A robot mop carries 200 g of water in a flat tank that clips under its rear, and this is the tank's upper part. From the robot's centre at floor level, its underside is flat at z 11 out to radius 121.5 about y 3, then slopes to z 19.5 at radius 137 about y −0.5. From z 21 up, the robot's side wall stands at radius 137.5. Two 10.5 mm holes at x ±77, y −85.5 hold magnets, 8 x 3 mm, with their faces at z 15.6; they must place and carry the tank. The tyres reach back to y −57 between x ±84 and ±103. An ABS base plate closes the tank at z 3.8, with a raised tongue 1.6 mm inside its edge. A silicone plug, 24 x 8 mm, grips a 1.5 mm edge at y −148. Stay within radius 165, z 25 and behind y −45. Volume: 100,000 a year.

Under the robot only 5.4 mm is left for water, too little for 200 g. The tank therefore runs out to radius 158 and rises behind the body to z 22.5, where the rest of the water stands. It should hold about 200 ml, which has to be measured.

It is moulded in ABS, the same as the base, so the two can be welded tight. Walls are 1.5 mm, which also suits the plug, and the roof under the robot is 1.7 mm. The front edge steps back to y −70.5 behind the tyres.

Two pegs of 9.9 mm enter the robot's holes with 0.3 mm of play all round. Magnets flush with their tops stop 0.1 mm short of the robot's own, and pull the tank into place.

Six ribs hang from the roof down to the base as baffles, against surging when the robot turns. Most of the water stands behind radius 113: if all six ended there, they would calm only the shallow part, and the rest could still surge from side to side. The four ribs at x ±36 and ±66 therefore run on to radius 150, with their tops following the roof up; that leaves about 6 mm at the rear wall for water and air to pass. At the rear they hang from the 1.5 mm top wall, which shows, so they are only 1 mm thick at the root, against sink marks. The two at x ±14 end at radius 113, clear of the filling slot. The filling slot lies in the highest wall.

CAD program (CadQuery, mm):

```python
"""Tank top."""

import cadquery as cq
from math import cos, radians, sin, tan

SIDES = (1, -1)  # right, left
DRAFT, RIB_DRAFT = 1, 0.5
RIB = 1.6
BELLY = 11
CHAMFER_TOP = 19.5
BELLY_R, BELLY_Y, SHELL_R = 121.5, 3, 137.5
TANK_R, TANK_Z, TANK_TOP, TANK_WALL = 158, (2.4, 3.8), 22.5, 1.5
TANK_FRONT = ((64, -50), (64, -70.5), (98, -70.5), (115, -50), (139, -50))  # right half of its front edge
TANK_TIP = -26.5
PEGS, PEG_D, MAGNET = [(s * 77, -85.5) for s in SIDES], 9.9, (8, 3)  # the pegs have play in their holes, and magnets in them centre the tank
PEG_TOP = 15.5
FILLER_R = 148
FILLER = (24, 8)

seam = TANK_Z[1]


def polar(r, angle, x=0, y=0):
    return x + r * cos(radians(angle)), y + r * sin(radians(angle))


def symmetric(half):
    """The points of a right half, followed by their mirror images."""
    return [*half, *[(-x, y) for x, y in reversed(half)]]


def boss(d, tip, root, x=0, y=0, draft=RIB_DRAFT):
    """A round post, or the core pin of a hole: d at its tip, wider toward its root."""
    height = tip - root
    return cq.Workplane(obj=cq.Solid.makeCone(d / 2 + height * tan(radians(draft)), d / 2, height, cq.Vector(x, y, root)))


def rib(x, front, rear, root, t=RIB):
    """A rib from front to rear, narrowing from its root down to the seam."""
    plane = cq.Plane(origin=(x, (front + rear) / 2, root), xDir=(1, 0, 0), normal=(0, 0, -1))
    return cq.Workplane(plane).rect(t, front - rear).extrude(root - seam, taper=RIB_DRAFT)


def tank_outline(grow=0):
    tip = polar(TANK_R, TANK_TIP)
    start, *points = symmetric([tip, *reversed(TANK_FRONT)])
    path = cq.Workplane("XY", origin=(0, 0, seam)).moveTo(*start)
    for point in points:
        path = path.lineTo(*point)
    outline = path.threePointArc((0, -TANK_R), tip).wire().val()
    outline = outline.fillet2D(4, outline.Vertices())
    if grow:
        outline = outline.offset2D(grow)[0]
    return cq.Workplane("XY", origin=(0, 0, seam)).add(outline).toPending()


def under_body(lift):
    """The room of the body, lowered by about -lift and widened, more at the rim than at the edge of the flat."""
    r = SHELL_R + 0.6 - lift
    bottom, rim, top = BELLY + lift, CHAMFER_TOP + lift + 0.2, TANK_TOP + 1
    return (
        cq.Workplane("XY", origin=(0, 0, bottom))
        .moveTo(0, BELLY_Y)
        .circle(BELLY_R - lift / 4)
        .workplane(offset=rim - bottom)
        .moveTo(0, 0)
        .circle(r)
        .workplane(offset=top - rim)
        .moveTo(0, 0)
        .circle(r + 0.1)
        .loft(ruled=True)
    )


tank = tank_outline().extrude(TANK_TOP - seam, taper=DRAFT).faces(">Z").edges().fillet(2)
tank = tank.cut(under_body(-0.1))
for at in PEGS:
    tank = tank.union(boss(PEG_D, PEG_TOP, BELLY - 1, *at, draft=DRAFT))

cavity = tank_outline(-TANK_WALL).extrude(TANK_TOP - TANK_WALL - seam, taper=DRAFT)
tank = tank.cut(cavity.cut(under_body(-TANK_WALL - 0.3)))
for at in PEGS:
    tank = tank.cut(boss(PEG_D - 3, PEG_TOP - MAGNET[1] - 1.2, seam, *at))
magnets = cq.Workplane("XY", origin=(0, 0, PEG_TOP - MAGNET[1])).pushPoints(PEGS).circle((MAGNET[0] + 0.1) / 2).extrude(MAGNET[1])
tank = tank.cut(magnets)

for s in SIDES:
    tank = tank.union(rib(s * 14, -60, -112, BELLY - 1))  # baffles
    # The outer four follow the roof up into the deep rear, to radius 150; they are thin, against sink marks in the top
    for x, front, rear in ((36, -60, -145.6), (66, -76, -134.7)):
        tank = tank.union(rib(s * x, front, rear, TANK_TOP - 1, 1).cut(under_body(-1)))

filler = (
    cq.Workplane("XY", origin=(0, -FILLER_R, TANK_TOP - TANK_WALL))
    .rect(*FILLER)
    .extrude(TANK_WALL)
    .edges("|Z")
    .fillet(FILLER[1] / 2 - 0.5)
)
tank = tank.cut(filler)

result = tank
```
